A fibre cable is fixed to a brass anchor inside its plug by one part round both. Lengths run along the axis, in mm, toward the plug.
- Anchor: ribbed stem 3.0 across from x −5.6 to −2.05, where a flange begins; ribbed nipple 2.3 across from x −9.2 to −6.3.
- Aramid yarn lies on the stem, 0.05 thick when packed. Jacket and yarn lie on the nipple, 3.3 across when free.
- Before fixing, the part must slide over all this.
- The joint carries 90 N.
- Two ribs in the plug's shells, 3.8 apart and centred at x −4.8, are there to stop the cable twisting.
- A rubber boot with a 3.8 bore is pushed over the rear half.
- 400,000 a year; fixed by a hand or bench tool in one stroke.

The part has to shrink in one stroke and stay shrunk, so it is soft copper, sawn from tube and crimped on the cable.

I crimp to a hexagon of 3.6 across flats. Its corners are 4.16 apart, more than the 3.8 between the shells' ribs, so it can't turn, while each flat clears its rib by 0.1. The corners also give the boot something to grip.

The crimped bore is 3.1. Over the stem that leaves 0.05, which packs the yarn solid. Over the nipple it leaves 0.4 for what was 0.5, so the jacket is squeezed by about a fifth of its wall. The copper is 0.25 thick at the flats.

At 9.7 long, from x −12 to −2.3, one ring covers stem and nipple together and runs 2.8 onto the plain cable behind. It stops 0.25 short of the flange.

The model, in FreeCAD:

```python
"""Crimp ring."""

import math

import FreeCAD as App
import Part
from FreeCAD import Vector

STEM_D = 3
RING_X = -12
RING_LENGTH = 9.7
RING_FLATS = 3.6
RING_BORE = STEM_D + 0.1  # as crimped: it packs the yarn to 0.05 and squeezes the jacket's wall of 0.45 by a fifth

# As crimped to a hexagon over yarn and jacket
corner_r = RING_FLATS / 2 / math.cos(math.pi / 6)
corners = [
    Vector(RING_X, corner_r * math.cos(i * math.pi / 3), corner_r * math.sin(i * math.pi / 3))
    for i in range(6)
]
hexagon = Part.Face(Part.makePolygon(corners + corners[:1]))
bore = Part.makeCylinder(RING_BORE / 2, RING_LENGTH + 2, Vector(RING_X - 1, 0, 0), Vector(1, 0, 0))
ring = hexagon.extrude(Vector(RING_LENGTH, 0, 0)).cut(bore)

result = ring
Part.show(result)
```
